Where an upper and a lower post of a cart meet at the middle shelf, one hidden part joins all three. Heights count from the underside of the shelf's corner.

- The corner is 52 mm high. Its passage is a flat oval, 30.5 x 48.5 mm at the bottom and 29.4 x 47.4 mm at the top.
- A post ends at 0 and another starts at 52 mm. Both have a flat oval bore of 29 x 47 mm, which may be 0.3 mm off.
- ST5.5 x 16 screws enter through the posts' 1.5 mm walls at -26 and +78 mm, from the cart's outer side. The customer may fit the part facing either way.
- Each post end brings a bending moment of 6.8 N·m about the oval's long axis, and up to 150 N of pull.
- No play is allowed, and a mallet must be enough to fit it.
- Quantity: 80,000 a year.

A bore that varies by 0.3 mm rules out a close sliding fit, so the grip has to come from something that gives. The body is 0.6 mm under the bore, and six small crush ribs at each end of every seat stand 0.3 mm over it. Even the tightest bore still clears the body and the screw boss; in the widest, the ribs only just touch.

Each post end is entered by 41 mm: a 38 mm seat and a 3 mm lead-in. The rib sets are 28 mm apart, so 6.8 N·m becomes 240 N on each. The middle has the passage's taper and wedges there with ribs of its own.

It is injection moulded in glass-filled PP for stiffness, lying down. Coring from both sides leaves 3 mm fins round a 3 mm web, with no thick core to sink.

An 11.5 mm boss at each end takes the screw. Its 4.3 mm pilot hole runs right through, so a screw can enter from either side. The boss is 28.4 mm from face to face, flush with the body. If it reached the wall of a 29 mm bore, it would be 0.3 mm too long for the tightest one, and being solid it would have to spread the post or be shaved by its edge. The screw bridges the gap that is left, 0.3 mm a side in a 29 mm bore.

The model, in CadQuery:

```python
"""Post plug."""

from math import radians, tan
import cadquery as cq

post_w, post_d = 32, 50
post_wall = 1.5
core_draft = 0.6
bore_w = post_w - 2 * post_wall
flat = post_d - post_w
block_h = 52
wall = 3
end_l = 41
lead = 3
lead_angle = 20
end_play, socket_play = 0.6, 0.2  # of a plug's body in a tube and in a block
grip, crush_r, crush_l = 0.3, 0.75, 10  # over its crush ribs a plug is larger than its bore by the grip
plug_rib, plug_cell_w, plug_step = 3, 16, block_h / 4
core_slope = tan(radians(core_draft))
socket_w = bore_w + grip + 0.1 + 2 * block_h * core_slope  # its narrow top passes a plug's end
screw_z = 2 * plug_step
pilot_d = 4.3
boss_d = 11.5


def oval(w, z, h, taper=0):
    """A flat oval prism, long in y, from height z; it narrows away from there."""
    return cq.Workplane("XY", origin=(0, 0, z)).slot2D(w + flat, w, 90).extrude(h, taper=taper)


def socket(play=0):
    # The tapered passage through a corner block
    return oval(socket_w - play, 0, block_h, core_draft)


def ribbed(form, w, length, taper):
    """A length of plug for a bore of width w: cored from both sides to fins round a web, with six crush ribs at each end of its seat."""
    cells = int((length + lead) / plug_step)
    tip = crush_r / tan(radians(30))
    rib = (
        cq.Workplane("XZ")
        .polyline([(0, 0), (crush_r, tip), (crush_r, crush_l - tip), (0, crush_l)])
        .close()
        .revolve(360, (0, 0, 0), (0, 1, 0))
    )
    # The cores are drawn at their wide outer ends and narrow towards the web
    spread = 2 * post_w * core_slope
    cores = (
        cq.Workplane("YZ", origin=(-wall / 2 - post_w, 0, cells * plug_step / 2))
        .rarray(plug_cell_w + plug_rib, plug_step, 3, cells)
        .rect(plug_cell_w + spread, plug_step - plug_rib + spread)
        .extrude(post_w, taper=core_draft)
    )
    part = form.cut(cores).cut(cores.mirror("YZ"))

    pair = rib.union(rib.translate((0, 0, length - crush_l))).rotate((0, 0, 0), (0, 1, 0), -taper).val()
    for side in (90, 270):
        ribs = (
            cq.Workplane("XY")
            .transformed(rotate=(0, 0, side))
            .center(flat / 2, 0)
            .polarArray((w + grip) / 2 - crush_r, -87, 174, 3)
            .eachpoint(lambda loc: pair.moved(loc), useLocalCoordinates=True)
        )
        part = part.union(ribs)
    return part


def plug_end(length=end_l, taper=0):
    """An end with a lead-in. Its screw boss is flush with the body, to clear the tightest tube, and open at both sides, so that it fits either way round."""
    slope, seat = tan(radians(taper)), length - lead
    form = oval(bore_w - end_play, 0, seat, taper).union(
        oval(bore_w - end_play - 2 * seat * slope, seat, lead, lead_angle)
    )
    boss = (
        cq.Workplane("YZ", origin=(0, 0, screw_z))
        .circle(boss_d / 2)
        .extrude((bore_w - end_play) / 2 - screw_z * slope, taper=core_draft)
        .mirror("YZ", union=True)
    )
    pilot = (
        cq.Workplane("YZ", origin=(-post_w / 2, 0, screw_z))
        .circle(pilot_d / 2 + post_w / 2 * core_slope)
        .extrude(post_w / 2, taper=core_draft)
        .mirror("YZ", union=True)
    )
    return ribbed(form, bore_w, seat, taper).union(boss).cut(pilot)


head = plug_end()
foot = head.rotate((0, 0, 0), (1, 0, 0), 180)

# A taper that wedges in the corner block, between a foot and a head
bottom, top = -end_l, block_h + end_l
envelope = (
    cq.Workplane("YZ", origin=(0, 0, (bottom + top) / 2))
    .rect(2 * post_d, top - bottom)
    .extrude(post_w, taper=core_draft)
    .mirror("YZ", union=True)
)
plug = (
    ribbed(socket(socket_play), socket_w, block_h, core_draft)
    .union(foot)
    .union(head.translate((0, 0, block_h)))
    .intersect(envelope)
)

result = plug
```
